At the front of a sewer camera's barrel, a stack of window, shade and slotted steel mask has to be held down and still come apart for cleaning. This part does the holding.

Let zero be the barrel's front shoulder, where its outside drops from 62 mm. From 2 to 10.5 the barrel has an outside thread of 61 x 1 mm. The mask's rim is 59.6 mm across and its upper face lies at 12.5; inside 56.9 mm the mask rises to 14, and its light slots must stay open. A key on the barrel stops the mask from turning.

Gas at 1.5 bar pushes the window and a ring-shaped lamp cover outward with some 340 N together. The nose bumps into pipe walls and joints, in sewage. It is tightened by hand grip. We make 150 crawlers a year, with one each.

A ring nut holds the whole stack with one thread and leaves the face clear. The mask is keyed, so the nut can be run tight at any angle. Before it is undone, the gas must be let off at the head's fill valve, or it can throw window and lamp cover out.

The nose takes knocks and sewage, which speaks for stainless steel; 303 turns and threads freely. The outside is 64 mm, which leaves 1.5 mm of wall over the thread. It starts as a plain cylinder, so that it can be knurled for the hand.

The nut is 13.5 mm long and ends level with the mask's raised face, so the two finish flush. At 14 mm its rear end would just meet the shoulder, and a stack that comes out a little short would stay loose under a tight nut. So 0.5 mm stays free at the shoulder, which covers the stack's tolerances, and the nut clamps the mask first. At the front a lip 1.5 mm thick turns inward to 57 mm and bears on the mask's rim. The 340 N shear its root over 61 x π x 1.5 = 287 mm², little more than 1 MPa. With a lever of some 2 mm they also bend the corner, which the chamfer leaves 1.06 mm thick, with some 20 MPa; 303 bears over 200. The outer front edge has a 1.5 mm chamfer, so that it rides over pipe joints.

The model, in CadQuery:

```python
"""Bezel. A knurled ring nut. It is run tight, with a drop of low-strength threadlocker so that it still comes off, and clamps mask, shade and window on the barrel's seat. Let the gas off at the head's fill valve before it is undone.
Z points ahead; the barrel's front shoulder, the brief's zero, lies at Z = 23."""

import cadquery as cq

BEZEL_D = 64
BEZEL_Z = (23, 37)
BEZEL_FACE = 1.5
BEZEL_GAP = 0.5  # free between the nut's rear end and the barrel's shoulder, so that it clamps the mask first
BEZEL_THREAD = 61
MASK_FACE_D = 57

BEZEL_UNDER = BEZEL_Z[1] - BEZEL_FACE
BEZEL = [(BEZEL_THREAD / 2, BEZEL_Z[0] + BEZEL_GAP), (BEZEL_D / 2, BEZEL_Z[0] + BEZEL_GAP), (BEZEL_D / 2, BEZEL_Z[1] - 1.5), (BEZEL_D / 2 - 1.5, BEZEL_Z[1]),
         (MASK_FACE_D / 2, BEZEL_Z[1]), (MASK_FACE_D / 2, BEZEL_UNDER), (BEZEL_THREAD / 2, BEZEL_UNDER)]
edge = 0.3

piece = cq.Workplane("XZ").polyline(BEZEL).close().revolve(360, (0, 0), (0, 1))

# a lead-in chamfer on each square outside corner
piece = piece.faces("<Z").edges("%CIRCLE").chamfer(edge)
piece = piece.edges("%CIRCLE").edges(cq.selectors.RadiusNthSelector(0)).chamfer(edge)

result = piece
```
